The input shaft of a strain wave gear takes a servo's drive and bends a thin ball bearing into an oval. Heights run from the shaft's outer tip.
- Drive end: 6 h6 for 14 mm, with a flat 0.5 mm deep and 11 mm long.
- Seal lip for an 8 mm shaft at 18.1 mm; it is pushed on from the tip.
- Bearings: 8 × 19 × 6 from 20.5 to 26.5 mm, pushed on from the tip; 5 × 13 × 4 from 43.3 to 47.3 mm.
- Thin bearing: bore 25.07 mm, inner ring 6.35 mm wide, centred at 38.9 mm, to be bent by ±0.27 mm. Its cage begins at 28.3 mm diameter. A plate presses on the ring's upper face.
- Torque 0.9 N m at worst, 120 N of thrust both ways, 8,500 rpm.
- The oval must run true to both bearings.
- 3,000 shafts a year.

Running true settles the main point: shaft and cam are one piece, with no fit between them. Strength is no issue. Across the flat the shear is about 16 × 900 / (π × 5.5³) = 28 MPa, so C45 is enough. It is turned from bar, the cam is milled together with its centre hole, the seal land is induction hardened and the journals are ground between centres.

The cam is an ellipse of 25.61 × 24.51 mm. The bearing's ring lies on both lobes and has 0.01 mm of clearance between them. A 27 mm collar below the cam locates the ring and stays inside the cage. The cam ends 0.1 mm below the ring's upper face, so the plate presses on the ring alone.

The seal land is 7.98 mm, so that the 8 mm bearing slides over it, with a 20° lead-in for the lip. Grinding reliefs 0.7 mm wide sit beside the ground diameters. A 10.5 mm shoulder carries thrust into the lower bearing's inner ring.

The part in CadQuery (millimetres):

```python
"""Input shaft. Origin: the tip. Shaft and cam are one piece, with the cam's major axis on x."""

from math import radians, tan
import cadquery as cq

CHAMFER = 0.5  # outer edges and lead-ins
BREAK = 0.3  # small edges and lead-ins
JOURNAL_OVER = 0.003
MODULE = 0.3
WAVE = 0.9 * MODULE  # the cam bends the thin bearing out and in by this much
INPUT_SEAL = (8, 18, 4)
LOWER_BEARING = (8, 19, 6)  # 698, clearance C3
UPPER_BEARING = (5, 13, 4)  # 695, clearance C3
SHIM_T = 0.45
END_FLOAT = 0.05  # of the input shaft, set by the choice of shim
RING_H = 14.1
INNER_RISE = 1
FLEX_H = 23.2
BRIM_T = 2.4
SPLINE_H = 6
CAM_D, CAM_PLAY = 25.07, 0.01  # bore of the flexible bearing, and its clearance on the cam
CAM_MAJOR_R, CAM_MINOR_R = CAM_D / 2 + WAVE, CAM_D / 2 - WAVE - CAM_PLAY  # the ring lies on both lobes, and its clearance between them
FLEX_INNER_W = 6.35
BALL_SUNK = 3.3
COVER_T = 4
BOSS_H = 11.5
POCKET_H = 5.3
SHAFT_OUT = 15  # beyond the cover
END_D, END_L, FLAT_DEPTH, FLAT_L = 6, 14, 0.5, 11  # 6 h6 for a pulley or coupling
SEAL_LAND_D, SEAL_LEAD = INPUT_SEAL[0] - 0.02, 1
SHOULDER_D, SHOULDER_H, BODY_D = 10.5, 1, 20
COLLAR_D, COLLAR_H, COLLAR_R = 27, 1.2, 1
UNDERCUT_W, UNDERCUT_DEPTH = 0.7, 0.15  # grinding reliefs at the shoulders
CENTRE_D = 2  # 60 degree centre holes
Z_COVER = SHAFT_OUT
Z_FLEX = Z_COVER + COVER_T
Z_RING = Z_FLEX + BRIM_T
Z_INNER = Z_RING + INNER_RISE
Z_SPLINE = Z_INNER + RING_H
Z_FLANGE = Z_SPLINE + SPLINE_H
Z_BALLS = Z_FLEX + FLEX_H - BALL_SUNK
Z_CAM, Z_RETAINER = Z_BALLS - FLEX_INNER_W / 2, Z_BALLS + FLEX_INNER_W / 2
Z_CAM_TOP = Z_RETAINER - 0.1  # the plate bears on the thin bearing's ring, not on the cam
Z_SHOULDER = Z_COVER + BOSS_H
Z_LOWER_BEARING = Z_SHOULDER - LOWER_BEARING[2]
SHAFT_L = Z_FLANGE + POCKET_H - END_FLOAT - SHIM_T

lower, upper = LOWER_BEARING[0] + JOURNAL_OVER, UPPER_BEARING[0] + JOURNAL_OVER
centre_depth = CENTRE_D / 2 / tan(radians(30))
z_body, z_collar = Z_SHOULDER + SHOULDER_H, Z_CAM - COLLAR_H

shaft = (
    cq.Workplane("XZ")
    .moveTo(0, centre_depth)
    .lineTo(CENTRE_D / 2, 0)
    .lineTo(END_D / 2 - CHAMFER, 0)
    .lineTo(END_D / 2, CHAMFER)
    .lineTo(END_D / 2, END_L - UNDERCUT_W)
    .lineTo(END_D / 2 - UNDERCUT_DEPTH, END_L - UNDERCUT_W)
    .lineTo(END_D / 2 - UNDERCUT_DEPTH, END_L)
    # 20 degree lead-in for the seal's lip
    .lineTo(SEAL_LAND_D / 2 - SEAL_LEAD * tan(radians(20)), END_L)
    .lineTo(SEAL_LAND_D / 2, END_L + SEAL_LEAD)
    .lineTo(SEAL_LAND_D / 2, Z_LOWER_BEARING)
    .lineTo(lower / 2, Z_LOWER_BEARING)
    .lineTo(lower / 2, Z_SHOULDER - UNDERCUT_W)
    .lineTo(lower / 2 - UNDERCUT_DEPTH, Z_SHOULDER - UNDERCUT_W)
    .lineTo(lower / 2 - UNDERCUT_DEPTH, Z_SHOULDER)
    .lineTo(SHOULDER_D / 2, Z_SHOULDER)
    .lineTo(SHOULDER_D / 2, z_body)
    .lineTo(BODY_D / 2 - CHAMFER, z_body)
    .lineTo(BODY_D / 2, z_body + CHAMFER)
    .lineTo(BODY_D / 2, z_collar - COLLAR_R)
    .tangentArcPoint((COLLAR_R, COLLAR_R))
    .lineTo(COLLAR_D / 2 - BREAK, z_collar)
    .lineTo(COLLAR_D / 2, z_collar + BREAK)
    .lineTo(COLLAR_D / 2, Z_CAM)
    .lineTo(upper / 2 - UNDERCUT_DEPTH, Z_CAM)
    .lineTo(upper / 2 - UNDERCUT_DEPTH, Z_CAM_TOP + UNDERCUT_W)
    .lineTo(upper / 2, Z_CAM_TOP + UNDERCUT_W)
    .lineTo(upper / 2, SHAFT_L - BREAK)
    .lineTo(upper / 2 - BREAK, SHAFT_L)
    .lineTo(CENTRE_D / 2, SHAFT_L)
    .lineTo(0, SHAFT_L - centre_depth)
    .close()
    .revolve(360, (0, 0), (0, 1))
)

cam = (
    cq.Workplane("XY", origin=(0, 0, Z_CAM))
    .ellipse(CAM_MAJOR_R, CAM_MINOR_R)
    .extrude(Z_CAM_TOP - Z_CAM)
    .faces(">Z")
    .edges()
    .chamfer(BREAK)
)

flat = (
    cq.Workplane("XY")
    .box(END_D, END_D, FLAT_L, centered=(True, True, False))
    .translate((END_D - FLAT_DEPTH, 0, 0))
)

result = shaft.union(cam).cut(flat)
```
